This is the rigid part of a 62 mm front wheel on a pupil-built truck. Measure from the wheel's inner face outwards. A separate rubber tyre 20 mm wide stretches over a 37 mm seat, with a bead 2.6 mm wide along each edge and an empty space between them; it must not creep off sideways. The wheel sits on a cross axle, 4.75 mm over the tips with 1.8 mm ribs, and has to turn with it yet slide off by hand. A steering part runs against the inner face at 0, and a retaining bush, 7.2 mm across, sits against the hub at 7 mm. For other builds, beams should pin to the wheel on the 8 mm grid with 4.76 mm pins. The wheel carries 2 N; 20,000 a year are needed.

The tyre's beads set the outside. Between them the barrel carries a raised band 0.7 mm high, from 2.6 to 17.2 mm, so a bead that tries to creep inwards meets a step. The barrel is 37 mm across and 18.2 mm wide, a little narrower than the tyre.

A 1.8 mm web joins it to a hub that runs from 0 to 7 mm and touches both neighbours. The hub's cross hole is 0.02 mm tight over a 1 mm waist and drafted open on both sides, so a hand can still slide the axle.

Six pin holes lie on a circle of 8 mm radius. At 60° spacing they are also 8 mm from each other, which suits beams on the grid. Their bosses are 7.8 mm long, like a beam, so standard pins snap in. They run from 0 to 7.8 mm, flush with the hub's inner end, so a beam of any length lies flat across the inner face. Centred on the web they would start at 1.4 mm; the hub would then hold a beam 1.4 mm off, and its pins would not snap home. On the outer side the bosses end deep in a barrel about 31 mm wide inside, which takes only a 3-hole beam across the middle, with the bush off.

ABS is stiff enough for 2 N. The mould parts through the web, and the gate is on the band, where the tyre hides its mark.

The part in FreeCAD (millimetres):

```python
"""Front rim."""

import math
import FreeCAD as App
import Part
from FreeCAD import Vector

GRID = 8
BEAM_T = 7.8
HOLE_D, CBORE_D, CBORE_DEEP, LEAD_IN = 4.9, 6.2, 0.8, 0.1
AXLE_D, AXLE_RIB = 4.75, 1.8  # 4.8 less running play
GRIP, WAIST = 0.02, 1.0  # a cross hole is GRIP smaller along its waist and free elsewhere: 15 to 35 N by hand, 14 MPa in a bush; the cores are fitted to 0.01
DRAFT = 0.6
BUSH_D = 7.2
FRONT_RIM_D = 37
FRONT_RIM_W = 18
FRONT_RIM_BORE = 32.4
RIM_BAND = 0.7
BEAD_W = 2.6
FRONT_WEB = (4.4, 6.2)
FRONT_HUB_L = 7
SLOPE = math.tan(math.radians(DRAFT))
ORIGIN, Z = Vector(0, 0, 0), Vector(0, 0, 1)


def turned(*outline):
    """A solid of revolution about z from (radius, z) corners."""
    points = [Vector(r, 0, z) for r, z in outline]
    return Part.Face(Part.makePolygon(points + points[:1])).revolve(ORIGIN, Z, 360)


def post(d, start, end):
    """A drafted round boss or core pin along z, d across at its free end."""
    root = d / 2 + abs(end - start) * SLOPE
    return turned((0, start), (root, start), (d / 2, end), (0, end))


def pin_hole(thick=BEAM_T):
    """The counterbored pin hole through a beam, about z."""
    r, face = HOLE_D / 2, thick / 2
    floor = face - CBORE_DEEP
    half = [(r + floor * SLOPE, floor - LEAD_IN), (r + floor * SLOPE + LEAD_IN, floor), (CBORE_D / 2 - 0.02, floor), (CBORE_D / 2, face)]
    return turned((0, -face), *[(a, -z) for a, z in half[::-1]], (r, 0), *half, (0, face))


def cross(tips, rib, z):
    r, h = tips / 2, rib / 2
    x = math.sqrt(r * r - h * h)
    edges = []
    for c, s in ((1, 0), (0, 1), (-1, 0), (0, -1)):
        p = [Vector(c * u - s * v, s * u + c * v, z) for u, v in ((h, -h), (x, -h), (r, 0), (x, h), (h, h))]
        edges += [Part.LineSegment(p[0], p[1]).toShape(), Part.Arc(p[1], p[2], p[3]).toShape(), Part.LineSegment(p[3], p[4]).toShape()]
    return Part.Wire(edges)


def cross_seat(z, wider=0):
    """The section of a cross hole at its waist, or so much wider."""
    return cross(AXLE_D - GRIP + wider, AXLE_RIB - GRIP + wider, z)


def axle_hole(low, high, waist):
    """The cross hole along z: drafted from both faces to the waist that grips, with a lead-in."""
    bottom, top = waist - WAIST / 2, waist + WAIST / 2

    # lower mouth: a cone less four drafted corners, whose edges get rounder towards the waist
    deep = bottom - low
    shrink = deep * SLOPE
    tip, rib = (AXLE_D - GRIP) / 2, (AXLE_RIB - GRIP) / 2 + shrink
    points = [Vector(rib, rib, low), Vector(4, rib, low), Vector(4, rib, bottom), Vector(rib - shrink, rib, bottom)]
    flank = Part.Face(Part.makePolygon(points + points[:1])).extrude(Vector(0, 4, 0))
    other = flank.mirror(ORIGIN, Vector(1, -1, 0))
    edge = Part.makeCone(0, shrink, deep, points[0], Z, 90).rotated(points[0], Z, 180)
    corner = flank.multiFuse([other, edge]).removeSplitter()
    lower = Part.makeCone(tip + shrink, tip, deep, Vector(0, 0, low)).rotated(ORIGIN, Z, 45)
    lower = lower.cut([corner.rotated(ORIGIN, Z, 90 * i) for i in range(4)])

    # upper mouth
    upper = Part.makeLoft([cross_seat(high, 2 * (high - top) * SLOPE), cross_seat(top)], True, True)

    seat = Part.Face(cross_seat(bottom)).extrude(Vector(0, 0, WAIST))
    lead_ins = [turned((0, face), (2.0, face), (1.1, face + way * 0.5), (0, face + way * 0.5)) for face, way in ((low, 1), (high, -1))]
    return seat.multiFuse([lower, upper] + lead_ins).removeSplitter()


def barrel(d, bore, low, high, web):
    """A rim's barrel with the band that the tyre's beads close behind, and its web."""
    r, middle, inner = d / 2, sum(web) / 2, bore / 2
    band = (low + BEAD_W - 0.8, high - BEAD_W + 0.8)
    return turned((0, web[0]), (inner - 0.7, web[0]), (inner - 0.5, low + 3.5), (inner - 0.1, low + 3), (inner, low), (r - 0.3, low), (r, low + 0.3), (r, band[0]), (r + RIM_BAND - 0.1, band[0]), (r + RIM_BAND, middle),
                  (r + RIM_BAND - 0.15, band[1]), (r, band[1]), (r, high - 0.3), (r - 0.3, high), (inner, high), (inner - 0.1, high - 3), (inner - 0.5, high - 3.5), (inner - 0.7, web[1]), (0, web[1]))


def around(shape, z=0):
    """Six copies of a shape on the GRID circle."""
    return [shape.translated(Vector(GRID, 0, z)).rotated(ORIGIN, Z, 20 + 60 * i) for i in range(6)]


middle = sum(FRONT_WEB) / 2
rim = barrel(FRONT_RIM_D, FRONT_RIM_BORE, 0.8, FRONT_RIM_W + 1, FRONT_WEB)
bosses = [post(BUSH_D + 0.8, middle, 0), post(BUSH_D + 0.8, middle, FRONT_HUB_L)]
# flush with the hub's inner end, so that a beam lies flat on both
bosses += around(post(HOLE_D + 3.7, middle, 0))
bosses += around(post(HOLE_D + 3.7, middle, BEAM_T))
rim = rim.multiFuse(bosses).removeSplitter()
rim = rim.cut(around(pin_hole(), BEAM_T / 2))
rim = rim.cut(axle_hole(0, FRONT_HUB_L, middle))

result = rim.removeSplitter()
Part.show(result)
```
